A gas regulator of 1 kg needs a bracket on the flat, upright side of a steel boom. The boom offers two M8 threads, one 70 mm above the other. The regulator's flat underside is to lie level, 140 mm above the lower thread. It has two M8 threads in a line square to the boom, 250 and 320 mm from its side, and is 56 mm wide. Its hoses join at its two ends, 195 and 370 mm from the boom's side. Somebody may pull down on its hoses with 200 N. The hall is dusty, with some weld spatter. Build rate: 20 a year.

One strip with one bend joins an upright face to a level one, with no weld. It is laser-cut from 8 mm S355, 80 mm wide, which gives the 56 mm regulator a full seat, and is then folded with a 20 mm inside radius.

A pull on the outer hose acts 370 mm from the boom and gives 74 N m. The weakest place is the strip at the upper boom hole, where 71 mm of width is left: 74,000 / (71 × 8² / 6) = 98 MPa. That is safe in S355.

The upright leg is 170 mm high. The level leg reaches 350 mm out, 30 mm beyond the last screw. All four holes are 9 mm, for M8.

Edges are broken by 0.4 mm, because hoses and hands pass them. Paint protects the strip.

The part in CadQuery (millimetres):

```python
"""Regulator arm. y is the height above the floor, with the boom's lower thread at 2670; x runs from the boom's middle,
with the boom's side at -170 and the regulator beyond it; z runs along the boom, from the strip's middle."""

import cadquery as cq

M8_CLEAR = 9
BREAK = 0.4  # on the plates' cut edges that a hand meets
BOOM_HALF = 170
REGULATOR_ARM = [(-174, 2640), (-174, 2806), (-520, 2806)]
REGULATOR_STRIP, REGULATOR_ARM_Z, REGULATOR_X = (8, 80), (2670, 2740), (-490, -420)

thick, width = REGULATOR_STRIP
bend_radius = 2.5 * thick
foot, tip = REGULATOR_ARM[0][1], REGULATOR_ARM[2][0]
right, top = REGULATOR_ARM[1][0] + thick / 2, REGULATOR_ARM[1][1] + thick / 2
bend_x, bend_y = right - thick - bend_radius, top - thick - bend_radius  # the bend's centre

# Bent sheet whose sides and ends are broken.
arm = (
    cq.Workplane("XY")
    .moveTo(right, foot)
    .lineTo(right, bend_y)
    .tangentArcPoint((bend_x, top), relative=False)
    .lineTo(tip, top)
    .lineTo(tip, top - thick)
    .lineTo(bend_x, top - thick)
    .tangentArcPoint((right - thick, bend_y), relative=False)
    .lineTo(right - thick, foot)
    .close()
    .extrude(width / 2, both=True)
    .faces("|Z or <X or <Y")
    .edges()
    .chamfer(BREAK)
)

# Clearance holes for screws.
boom_holes = (
    cq.Workplane("YZ", origin=(-BOOM_HALF, 0, 0))
    .pushPoints([(y, 0) for y in REGULATOR_ARM_Z])
    .circle(M8_CLEAR / 2)
    .extrude(-thick)
)
regulator_holes = (
    cq.Workplane("XZ", origin=(0, top, 0))
    .pushPoints([(x, 0) for x in REGULATOR_X])
    .circle(M8_CLEAR / 2)
    .extrude(thick)
)

result = arm.cut(boom_holes).cut(regulator_holes)
```
